This floor carries a drone's battery, and the small camera and rangefinder behind it. Stations run aft from the nose, x from the centreline.

- Two upright side frames, 3 mm thick, are centred at x = ±53.5. They can be slotted to suit you.
- The front former's rear face is at station 137, the ring former's front face at 402.
- Battery: 91 wide, 196 long, 64 high, 2.4 kg, centred at station 236. Two straps, 20 × 1.2 mm, hold it at stations 200 and 300.
- Camera: lens 14 mm in diameter, looking down at x = −18, station 372.
- Rangefinder: two 12 mm lenses, 15 mm apart fore and aft, centred at x = 20, station 372.

Worst load is 4 g downward. Cooling air flows above and below. Keep it light; we build 100 a year.

At 4 g the battery presses with 94 N on a floor that spans 104 mm between the frames. I cut it from 3 mm plywood by laser: flat, light, and easily bonded to the frames.

Three tabs a side, 24 mm long, pass right through the frames, so the tray finds its own place while the glue sets. Four slots, 23 × 3 mm, lie at the battery's flanks, so the straps run straight down and pull it onto the floor.

Two 64 × 36 mm windows under the battery save weight. They leave 124 mm of its length to carry the load, which lies on the middle 91 mm of the span: 94 × (104 / 4 − 91 / 8) = 1,375 N mm on 186 mm³, or 7.4 MPa, which is little for plywood. Corners of 10 mm radius keep cracks from starting.

The camera looks through a 15 mm hole, and the rangefinder through one 28 × 13 mm slot for both lenses.

CAD program (CadQuery, mm):

```python
"""Battery tray. Carries the battery, the camera and the rangefinder.

y = -station; z is the height in the drone, where the tray's underside lies at 134.
"""

import cadquery as cq

PLY = 3
THICK_PLY = 6
POD_SEAM = 405
CAMERA_AT, RANGER_AT = (-18, 372), (20, 372)  # x, station
FORMERS = (134, POD_SEAM - THICK_PLY / 2, 560)  # stations of their front faces
FRAME_X = 53.5
TRAY_Z = 134
TRAY_TABS, TAB = (170, 270, 370), 24
BATTERY = (91, 196, 64)
STRAPS = (200, 300)
STRAP_W = 20
STRAP_T = 1.2

FRAME_INSIDE = FRAME_X - PLY / 2

strap_x = BATTERY[0] / 2 + STRAP_T / 2
front, back = FORMERS[0] + PLY, FORMERS[1]

windows = (
    cq.Workplane("XY", origin=(0, 0, TRAY_Z))
    .pushPoints([(0, -s) for s in (165, 250)])
    .rect(64, 36)
    .extrude(PLY)
    .edges("|Z")
    .fillet(10)
)

tray = (
    cq.Workplane("XY", origin=(0, 0, TRAY_Z))
    .moveTo(0, -(front + back) / 2)
    .rect(2 * FRAME_INSIDE, back - front)
    .extrude(PLY)
    .pushPoints([(0, -s) for s in TRAY_TABS])
    .rect(2 * FRAME_X + PLY, TAB)
    .extrude(PLY)
    .pushPoints([(side * strap_x, -s) for s in STRAPS for side in (1, -1)])
    .slot2D(STRAP_W + PLY, PLY, 90)
    .cutBlind(PLY)
    .cut(windows)
    .pushPoints([(CAMERA_AT[0], -CAMERA_AT[1])])
    .circle(7.5)
    .cutBlind(PLY)
    .pushPoints([(RANGER_AT[0], -RANGER_AT[1])])
    .slot2D(28, 13, 90)
    .cutBlind(PLY)
)

result = tray
```
